Rear half of a toy launcher's gear case. Datum: the cam's axis and the seam; u left, v up, depth rearward, in mm.

- Index wheel: 7.4 hub turning on the datum axis, depth 5.5 to 9.5; a wider flange follows.
- Gear pins: 2 mm, ending at depth 7.8, at (-12, -12) and (-12, 0). Their gears, 18.7 across, end at depth 2.0 and -1.5.
- Motor: axis on the seam, front face at (-24, -22), shaft up; 25 long, 20.1 across, 15.1 over flats that face front and rear, 6.1 bosses at both ends. Its worm, 7.1 across, reaches up to v = -7.6. Its leads leave rearward.
- Microswitch outside, 5.3 thick: holes of 2 mm at (-14.4, 7.65) and (-14.4, -0.65), one 1.7 x 10 screw.
- 2.6 screws join it to the front half at (-8.3, -38), and both halves to the launcher at (-28, 1.5) and (27, -4).
- A tray lies 12 above the axis, and the car's floor 53 below it.
- Tooth force at the cam's wheel: 10 N running, 51 N if the motor stalls. 100,000 a year.

The motor's flat sets the depth. It lies 7.55 mm behind the seam, so the floor is at 7.7 mm and two low saddles take up the gap. With a 1.6 mm wall the outside comes to 9.3 mm, 0.2 mm short of the index wheel's flange. The wall follows the gears and the motor closely and stays 0.5 mm under the tray and 0.2 mm over the car's floor.

I mould it in ABS, with 0.6 degrees of draft and a 0.8 mm radius round the floor. The wall alone would be a short bearing for the cam, so a boss inside lengthens it to 2.8 mm, bored 7.55 for the 7.4 hub. Two more bosses hold the pins and reach within 0.2 mm of their gears; the one at (-12, 0) stands past the seam to do so.

Cross walls with 6.2 mm seats hold the motor's bosses, and a slot behind it lets the leads out. Outside, the switch sits on a peg and one screw, whose boss stands inside the case. Ears 2 mm thick take the 2.6 mm screws.

The part in FreeCAD (millimetres):

```python
"""Rear firing case. x is u and y is v; z, or w, points forward from the seam, so a depth is -z."""

import math

import FreeCAD as App
import Part
from FreeCAD import Vector

DRAFT = 1
LEAST_DRAFT = 0.6
CORNER, ROOT = 0.8, 0.4  # inside radius where two walls meet, and at the root of a rib or boss
WALL = 1.6
PLAY = 0.15  # across a running fit
SCREW_HOLE = 2.8
EAR = 2
SMALL_PILOT = 1.4
SMALL_BOSS = 3.8
END_PLAY = 0.2
MODULE = 0.5
PINION_Z = 12
WHEEL_Z = 36
FACE = 3
COLLAR = 0.5
GEAR_BOSS = 4.2
GEAR_PIN = 2
CASE_PIN_L = 20
STAGE = MODULE * (PINION_Z + WHEEL_Z) / 2
STEP = FACE + COLLAR
STACK = [k * STEP - FACE / 2 for k in range(2)]  # w of the wheels behind a worm
WORM_REACH = 10
MOTOR_D = 20.1
MOTOR_FLATS = 15.1
MOTOR_L = 25
MOTOR_BOSS = 6.1
EAR_R = 3.2
EAR_REACH = 5.4
CAM_NOSE = 1.5
SWITCH_T = 5.3
SWITCH_PITCH = 8.3
SWITCH_HOLE = 2
PLUNGER_AT = -3.5
PLUNGER_FREE = 7.2
SWITCH_SCREW_L = 10
BARRELS = 5
INDEX_R = 8.5
INDEX_HUB = 7.4
INDEX_W = (-5.5, -10.6, -13.6)
FIRE_DEPTH = {1: 11.7, -1: 7.7}
FIRE_PINS = [(-STAGE, -STAGE), (-STAGE, 0)]
FIRE_MOTOR = (-2 * STAGE, -STAGE - WORM_REACH), 90
FIRE_ROOM = [(9.9, 9.9, 9.8), (-22, 9.9, 9.8), (-22, -4, 2.1), (-28.5, -6.5, 2), (-34.3, -18, 2), (-34.3, -51.2, 1.5), (-13.7, -51.2, 1.5), (-13.7, -22.2, 2.1), (-2.1, -22.2, 8), (-2.1, -9.9, 2.1), (9.9, -9.9, 9.8)]
FIRE_EAR, FIRE_MOUNTS = ((-8.3, -38), 180), [((-28, 1.5), 0), ((27, -4), 175)]
FLOOR = -FIRE_DEPTH[-1]


def slope(degrees):
    return math.tan(math.radians(degrees))


def rectangle(u0, u1, v0, v1, r=0):
    return [(u0, v0, r), (u1, v0, r), (u1, v1, r), (u0, v1, r)]


def chain(bends):
    """A closed wire of arcs (start, middle, end) and the straights between them."""
    edges = []
    for (a, mid, b), (following, _, _) in zip(bends, bends[1:] + bends[:1]):
        if (b - a).Length > 1e-6:
            edges.append(Part.Arc(a, mid, b).toShape())
        edges.append(Part.LineSegment(b, following).toShape())
    return Part.Wire(edges)


def polygon(corners, w, inset=0):
    """An outline through corners (u, v, radius), listed anticlockwise, moved inward by inset."""
    points, bends = [Vector(u, v, w) for u, v, _ in corners], []
    for corner, before, p, beyond in zip(corners, points[-1:] + points, points, points[1:] + points[:1]):
        a, b = (p - before).normalize(), (beyond - p).normalize()
        half = math.atan2(a.cross(b).z, a.dot(b)) / 2
        left = Vector(-a.y - b.y, a.x + b.x, 0).normalize()
        p = p + left * (inset / math.cos(half))
        r = max(corner[2] - inset * math.copysign(1, half), 0.1) if corner[2] else 0
        cut = r * abs(math.tan(half))
        bends.append((p - a * cut, p + left * (math.copysign(r, half) * (1 / math.cos(half) - 1)), p + b * cut))
    return chain(bends)


def prism(corners, w0, w1, draft, inset=0):
    """An outline extruded from w0 to w1, narrowing by the draft."""
    end = polygon(corners, w1, inset + abs(w1 - w0) * slope(draft))
    return Part.makeLoft([polygon(corners, w0, inset), end], True, True)


def post(d, at, w0, w1, draft=DRAFT):
    """A round post, d across at w0, narrowing by the draft."""
    height = abs(w1 - w0)
    return Part.makeCone(d / 2, d / 2 - height * slope(draft), height, Vector(*at, w0), Vector(0, 0, w1 - w0))


def bore(d, at, w0, w1):
    return Part.makeCylinder(d / 2, abs(w1 - w0), Vector(*at, min(w0, w1)))


def inside_corners(part):
    """The sharp inside edges of a moulding, but for those of steps too low for a radius."""
    found = []
    for edge in part.Edges:
        faces = part.ancestorsOfType(edge, Part.Face)
        if len(faces) == 2 and min(face.Area for face in faces) > CORNER * edge.Length:
            middle = edge.valueAt(edge.getParameterByLength(edge.Length / 2))
            a, b = [face.normalAt(*face.Surface.parameter(middle)) for face in faces]
            # between the two faces' planes there is material only at an inside edge
            if a.cross(b).Length > 0.7 and part.isInside(middle + (a - b) * 0.01, 1e-6, False):
                found.append(edge)
    return found


ORIGIN = (0, 0)


def case_body(wall=0):
    """A case's room with a radius round its floor; with a wall, the case's outside."""
    body = prism(FIRE_ROOM, 0, FLOOR - wall, LEAST_DRAFT, -wall)
    floor = min(body.Faces, key=lambda face: face.CenterOfMass.z)
    return body.makeFillet(CORNER + wall, floor.Edges)


def rib(u0, u1, v0, v1, top=0):
    return prism(rectangle(u0, u1, v0, v1), top, FLOOR - 0.3, -LEAST_DRAFT)


def ear(at, way, reach=EAR_REACH):
    along = Vector(math.cos(math.radians(way)), math.sin(math.radians(way)), 0)
    across = Vector(-along.y, along.x, 0)
    outlines = []
    for w, r in ((0, EAR_R), (-EAR, EAR_R - EAR * slope(DRAFT))):
        near = Vector(*at, w)
        far = near + along * reach
        outlines.append(chain([
            (near + across * r, near - along * r, near - across * r),
            (far - across * r, far + along * r, far + across * r),
        ]))
    return Part.makeLoft(outlines, True, True)


def motor_frame(motor):
    """x runs along the motor's shaft from its front face."""
    at, way = motor
    return App.Placement(Vector(*at, 0), App.Rotation(Vector(0, 0, 1), way)).toMatrix()


def motor_cradle(motor, front_span):
    """The walls that hold a motor's two bosses, and the saddles under its flat."""
    boss_room = Part.makeCylinder((MOTOR_BOSS + 0.1) / 2, MOTOR_L + 4, Vector(-MOTOR_L - 2, 0, 0), Vector(1, 0, 0))
    walls = [rib(0.1, 1.5, *front_span), rib(-MOTOR_L - 1.4, -MOTOR_L - 0.1, -4.6, 4.6)]
    parts = [wall.cut(boss_room).Solids[0] for wall in walls]
    flat = -(MOTOR_FLATS / 2 + 0.05)
    parts += [rib(x - 0.7, x + 0.7, -6, 6, flat) for x in (-4, -17)]
    return [part.transformed(motor_frame(motor)) for part in parts]


PIN_END = FIRE_DEPTH[1] + 0.5 - CASE_PIN_L
GEAR_ENDS = [w - COLLAR for w in STACK]


def pin_boss(at, gear_end):
    """Reaches from the floor to a gear."""
    return post(GEAR_BOSS - 0.2, at, gear_end - END_PLAY, FLOOR - 0.3, -LEAST_DRAFT)


def pin_hole(at, gear_end):
    """Holds the gear's pin."""
    return post(GEAR_PIN + 0.02, at, PIN_END - 0.05, gear_end, -0.5)


def lead_hole(motor):
    """Where a motor's leads leave the half that lies at -w."""
    hole = prism(rectangle(-MOTOR_L - 4, -MOTOR_L - 1.7, -8.5, 8.5, 1), -2, -20, -LEAST_DRAFT)
    return hole.transformed(motor_frame(motor))


FIRE_FRONT_SPAN = (-5, MOTOR_D / 2 + 0.5)
INDEX_FACE_W = -FIRE_DEPTH[-1] - WALL
INDEX_FLAT = (INDEX_R - CAM_NOSE) * math.cos(math.pi / BARRELS) + CAM_NOSE + 0.05  # where the free plunger's tip stands

# The case's outside with its ears, hollowed
ears = [ear(at, way, reach) for (at, way), reach in zip(FIRE_MOUNTS, (6, 17))] + [ear(*FIRE_EAR)]
case = case_body(WALL).fuse(ears).removeSplitter().cut(case_body())

# Ribs and bosses inside, with a radius at their roots
hub = post(INDEX_HUB + 3, ORIGIN, INDEX_W[0] - 1, INDEX_FACE_W + 1, -DRAFT)  # rear bearing, for the index wheel's hub
bosses = [pin_boss(at, end) for at, end in zip(FIRE_PINS, GEAR_ENDS)]
case = case.fuse(motor_cradle(FIRE_MOTOR, FIRE_FRONT_SPAN) + bosses + [hub]).removeSplitter().Solids[0]
case = case.makeFillet(ROOT, inside_corners(case))
case = case.cut([pin_hole(at, end) for at, end in zip(FIRE_PINS, GEAR_ENDS)])
case = case.cut(lead_hole(FIRE_MOTOR))

# A peg and a screw's boss for the index switch
switch_u = -INDEX_FLAT - PLUNGER_FREE
peg = (switch_u, -PLUNGER_AT - SWITCH_PITCH / 2)
screw_at = (switch_u, -PLUNGER_AT + SWITCH_PITCH / 2)
tip = INDEX_FACE_W - SWITCH_T + SWITCH_SCREW_L + 0.6
studs = [
    post(SWITCH_HOLE - 0.04, peg, INDEX_FACE_W + 0.5, INDEX_FACE_W - SWITCH_T + 1, 0.5),
    post(SMALL_BOSS + 1, screw_at, tip, INDEX_FACE_W + 1, -DRAFT),
]
case = case.fuse(studs)

# Screw holes, and the bearing's bore
holes = [bore(SCREW_HOLE, at, 0, -EAR) for at, _ in FIRE_MOUNTS + [FIRE_EAR]]
holes.append(bore(SMALL_PILOT, screw_at, INDEX_FACE_W, tip))
holes.append(bore(INDEX_HUB + PLAY, ORIGIN, 0, INDEX_FACE_W))
case = case.cut(holes)

result = case
Part.show(result)
```
